This cover forms the front half of a robot hand's palm and backs a soft grip pad. Datum: palm middle, z up from the wrist, front at -y, mm.

- Meets the rear cover at y = 0 and the wrist's oval, 80 x 51, at z = 0.
- Inner frame: M2 posts ending at y = -7.8, at x, z = (-20, 71), (35, 57), (33.5, 24). Its ribs reach y = -16 up to z = 66.
- M2 x 16 screws from the rear cover, heads seated at y = 12, at (-42.5, 36), (-39.5, 19).
- Pad: 1.2 thick, flush, wherever x + z exceeds 45.
- Finger roots, 19 x 17.5, leave the top above (-36, 99.5), (-11, 104), (14.1, 101.7), (37.6, 94.5). They lean -12, 0, 8 and 17 degrees toward +x and fan ±9, 4, 4 and 9 about that; all may shift 0.6 in y.
- Thumb, 19 wide: swings 90 degrees each way about an axis through (-33, 48), leaning 45 degrees toward +x. Its mount, 12.6 thick in y, reaches 12.2 up that axis and 10.4 down; from 12.2 inward of the axis its foot reaches 13.5 each way.
- Object pressure: 30 N. 200 a year.

The frame carries the fingers, so this cover needs only to back the pad and keep its shape. I mill it from solid 6061, with a 2.1 mm wall. Where the pad is let in 1.2 mm flush, 0.9 mm remains.

Three hollow bosses reach in to the frame's posts. They widen from 6 mm at the post to suit the cutter and the wall. The M2 heads sit deep in them, all under the pad, so the grip face has no screws. The price is that the pad must be peeled off to open the palm.

The top is a 2 mm arched deck. Its windows are 22.4 x 18.7 mm, which leaves the finger roots 0.6 mm front and back; they open at the sides for the outer fingers.

The thumb's slot is 21.4 mm wide, with a sloping relief at its end for the swing to the front. Blind M2 threads at the parting take the rear cover's two screws.

The part in build123d (millimetres):

```python
"""Front shell."""

import functools
import math
from build123d import *

KNUCKLE_REACH = 17
TAIL_HOLES = (11, 17.5, 24)
PALM_ROWS = ((0, -40, 40, 25.5), (25, -46, 46.5, 24), (50, -49, 50.5, 22), (80, -49.5, 52.5, 18.5), (113, -50, 52.5, 14))  # z, left, right, half thickness
PALM_FULLNESS = 2.7
ARCH_CENTRE, ARCH_R, DECK = (-6, -6.5), 118, 2
PAD_EDGE = 45
PAD_THICK = 1.2
SHELL_WALL, SLOT_WALL, BOSS_FILLET, RELIEF_FILLET = 2.1, 1.5, 2.5, 4.2
KNUCKLE_WINDOW, RIM_DROP = (22.4, 18.7, 8.6), 3.8
THUMB_AXIS, THUMB_TILT = (-33, 48), 45
SLOT_HALF, SLOT_FLOOR, SLOT_LIP = 10.7, 10, 2
FRONT_RELIEF, REAR_RELIEF, RELIEF_END = (18.5, 1.5), (17.5, 4.6), 24  # where it leaves the slot's floor, run for each mm outward
SHELL_SCREWS, SHELL_BOSS, SHELL_SEAT = ((-20, 71), (35, 57), (33.5, 24)), (6, 11, 14), 2.5  # boss: top, foot, height
SEAM_SCREWS = ((-42.5, 36), (-39.5, 19))
SEAM_THREAD = 7
SEAM_BOSS = 6
SPREAD_AXES = {"index": (-36, 99.5), "middle": (-11, 104), "ring": (14.1, 101.7), "little": (37.6, 94.5)}
PLATE_OUT = 7.8
LONG_LINK = 24.4
YOKE_R = 6.3
MIDDLE_SPLAY = 0
RING_SPLAY = 8
PITCH = {2: 0.4, 2.5: 0.45, 3: 0.5, 4: 0.7, 6: 1}
CLEAR = {2: 2.4, 2.5: 2.9, 3: 3.4, 4: 4.5, 6: 6.6}
CAP_HEAD = {2: (3.8, 1.5), 2.5: (4.5, 2), 3: (5.5, 2.5), 4: (7, 3)}  # across, key
LOW = (Align.CENTER, Align.CENTER, Align.MIN)
HIGH = (Align.CENTER, Align.CENTER, Align.MAX)
SUB = Mode.SUBTRACT
sin = lambda degrees: math.sin(math.radians(degrees))
cos = lambda degrees: math.cos(math.radians(degrees))


def tail_hole(finger, splay, down):
    x, z = SPREAD_AXES[finger]
    return x - down * sin(splay), z - down * cos(splay)


def angle_for(centre, arm, to, link, side):
    """The angle from +z toward +x at which an arm on centre ends one link's length from the point to."""
    far = math.dist(centre, to)
    return math.degrees(math.atan2(to[0] - centre[0], to[1] - centre[1]) + side * math.acos((arm**2 + far**2 - link**2) / (2 * arm * far)))


def lean(finger, to, side):
    return angle_for(SPREAD_AXES[finger], TAIL_HOLES[0], to, LONG_LINK, side) + 180 * -side


SPLAY = {"index": lean("index", tail_hole("middle", MIDDLE_SPLAY, TAIL_HOLES[2]), 1), "middle": MIDDLE_SPLAY, "ring": RING_SPLAY,
         "little": lean("little", tail_hole("ring", RING_SPLAY, TAIL_HOLES[2]), -1)}
THUMB = Pos(THUMB_AXIS[0], 0, THUMB_AXIS[1]) * Rot(0, -THUMB_TILT, 0) * Rot(0, 0, 90)  # z out of the slot, -y up the swing axis
KNUCKLES = {f: Pos(x, 0, z) * Rot(0, SPLAY[f], 0) for f, (x, z) in SPREAD_AXES.items()}


def facing(point, normal):
    """A place at point whose z is the normal."""
    return Plane(point, z_dir=normal).location


def turned(outline):
    """The solid of revolution of (radius, z) corners."""
    with BuildPart() as part:
        with BuildSketch(Plane.XZ):
            Polygon(*outline, align=None)
        revolve(axis=Axis.Z)
    return part.part


def blind_thread(d, depth):
    """A tapped hole from z = 0 down, drilled two pitches deeper."""
    core, floor = (d - PITCH[d]) / 2, -depth - 2 * PITCH[d]
    return turned([(0, 0), (d / 2, 0), (d / 2, -depth), (core, -depth), (core, floor), (0, floor)])


def bar(section, z0, z1, less=0):
    """A length of a digit's rounded section."""
    with BuildPart() as part:
        with BuildSketch(Plane.XY.offset(z0)):
            RectangleRounded(section[0] - 2 * less, section[1] - 2 * less, section[2] - less)
        extrude(amount=z1 - z0)
    return part.part


def shares(z, levels):
    """What each level gives at z to one smooth curve through them all."""
    return [math.prod((z - other) / (level - other) for other in levels if other != level) for level in levels]


def palm_row(z, under=0):
    """Left edge, right edge and half thickness at z, less a skin."""
    weights = shares(z, [row[0] for row in PALM_ROWS])
    left, right, half = (sum(share * row[k] for share, row in zip(weights, PALM_ROWS)) for k in (1, 2, 3))
    return left + under, right - under, half - under


def half_oval(z, row, fullness, side=-1, arched=False):
    """One face of a section of palm or wrist, from its right edge to its left. An arched one droops as the palm's top does."""
    points = []
    for k in range(25):
        c, s, level = cos(7.5 * k), abs(sin(7.5 * k)), z
        size = (abs(c) ** fullness + s**fullness) ** (1 / fullness)
        for _ in range(4):
            left, right, half = row(level)
            x = (left + right) / 2 + (right - left) / 2 * c / size
            level = z - arched * (ARCH_R - math.sqrt(ARCH_R**2 - (x - ARCH_CENTRE[0]) ** 2))
        points.append(Vector(x, side * half * s / size * (0 < k < 24), level))
    ways = [Vector(0, points[1].Y, 0), Vector(0, -points[-2].Y, 0)]
    return Edge.make_spline(points, ways, parameters=list(range(25)), scale=False)


def closed(edge, past=0):
    """The edge, shut along the parting or that far behind it."""
    a, b = edge @ 1, edge @ 0
    corners = [a, a + (0, past, 0), b + (0, past, 0), b] if past else [a, b]
    return Wire([edge, *(Edge.make_line(p, q) for p, q in zip(corners, corners[1:]))])


@functools.cache
def palm_body(under=0):
    """The front half of the palm, less a skin of that thickness; an inner body runs on past the parting and the wrist."""
    levels = [-under + (PALM_ROWS[-1][0] + under) * k / 7 for k in range(8)]
    return Solid.make_loft([closed(half_oval(z, lambda z: palm_row(z, under), PALM_FULLNESS), under) for z in levels])


def arch(r):
    with BuildPart() as part:
        with Locations((ARCH_CENTRE[0], 0, ARCH_CENTRE[1])):
            Cylinder(r, 80, rotation=(90, 0, 0))
    return part.part


def pad_side():
    """All that lies above the pad's slanted edge."""
    with BuildPart() as part:
        with BuildSketch(Plane.XZ):
            Polygon((-80, PAD_EDGE + 80), (80, PAD_EDGE - 80), (80, PAD_EDGE + 80), align=None)
        extrude(amount=35, both=True)
    return part.part


def thumb_slot(relief, wall=0):
    """The thumb's slot with the relief at its end; or, grown by wall, the boss behind it, which runs on down to the shell's edge."""
    start, run, floor = relief[0] - wall * 0.8, relief[1], -SLOT_FLOOR - wall
    with BuildPart() as part:
        with BuildSketch(Plane(THUMB * Plane.XZ.offset(SLOT_HALF + wall).location)) as side:
            Polygon((5, 60), (-30, 60), (-30, floor - (30 - start) * run), (-start, floor), (5, floor), align=None)
            if wall:
                fillet(side.vertices().sort_by_distance((-start, floor))[0], RELIEF_FILLET)
        extrude(amount=-SLOT_HALF * (6 if wall else 2))
        if not wall:
            with Locations((0, 0, RELIEF_END)):
                Box(200, 100, 100, align=HIGH, mode=SUB)
    return part.part


def palm_shell(relief):
    with BuildPart(mode=Mode.PRIVATE) as pad_room:
        add(pad_side())
        add(palm_body(PAD_THICK), mode=SUB)
    with BuildPart(mode=Mode.PRIVATE) as hollow:
        add(palm_body(SHELL_WALL))
        with Locations(*(facing((x, -PLATE_OUT, z), (0, -1, 0)) for x, z in SHELL_SCREWS)):
            Cone(SHELL_BOSS[0] / 2, SHELL_BOSS[1] / 2, SHELL_BOSS[2], align=LOW, mode=SUB)
        fillet([edge for wire in hollow.faces().sort_by(SortBy.AREA)[-1].inner_wires() for edge in wire.edges()], BOSS_FILLET)
        add(arch(ARCH_R - DECK), mode=Mode.INTERSECT)
        add(thumb_slot(REAR_RELIEF, SLOT_WALL), mode=SUB)
        with BuildSketch(Plane.XZ):
            with Locations((SEAM_SCREWS[1][0] + SEAM_BOSS / 2, SEAM_SCREWS[1][1] - SEAM_BOSS / 2)):
                RectangleRounded(2 * SEAM_BOSS, 3 * SEAM_BOSS, SEAM_BOSS / 2, align=(Align.MAX, Align.MIN))
        extrude(amount=30, both=True, mode=SUB)
    with BuildPart() as part:
        add(palm_body())
        add(arch(ARCH_R), mode=Mode.INTERSECT)
        add(thumb_slot(relief), mode=SUB)
        wall = part.faces().filter_by(GeomType.PLANE).sort_by_distance((THUMB * Pos(-5, -SLOT_HALF, 5)).position)[0]
        chamfer(wall.edges().sort_by(SortBy.LENGTH)[-1], SLOT_LIP)
        add(pad_room.part, mode=SUB)
        add(hollow.part, mode=SUB)
        with Locations(THUMB):
            with Locations((0, 0, -SLOT_FLOOR)):
                Box(2 * YOKE_R + 0.6, 2 * SLOT_HALF, 2 * SLOT_WALL + 1, mode=SUB)
            with Locations((0, -SLOT_HALF, 0)):
                Cylinder(YOKE_R + 0.8, 2 * SLOT_WALL + 1, rotation=(90, 0, 0), mode=SUB)
        with Locations(*KNUCKLES.values()):
            add(bar(KNUCKLE_WINDOW, RIM_DROP, KNUCKLE_REACH), mode=SUB)
        with Locations(KNUCKLES["index"] * Pos(-17, 0, RIM_DROP), KNUCKLES["little"] * Pos(17, 0, RIM_DROP)):
            Box(30, 40, KNUCKLE_REACH, align=LOW, mode=SUB)
        with Locations(*(facing((x, -PLATE_OUT - SHELL_SEAT, z), (0, -1, 0)) for x, z in SHELL_SCREWS)):
            Cylinder(CLEAR[2] / 2, 2 * SHELL_SEAT + 1, mode=SUB)
            Cylinder(CAP_HEAD[2][0] / 2 + 0.2, 20, align=LOW, mode=SUB)
    return part.part


with BuildPart() as part:
    add(palm_shell(FRONT_RELIEF))
    with Locations(*(facing((x, 0, z), (0, 1, 0)) for x, z in SEAM_SCREWS)):
        add(blind_thread(2, SEAM_THREAD), mode=SUB)

result = part.part
```
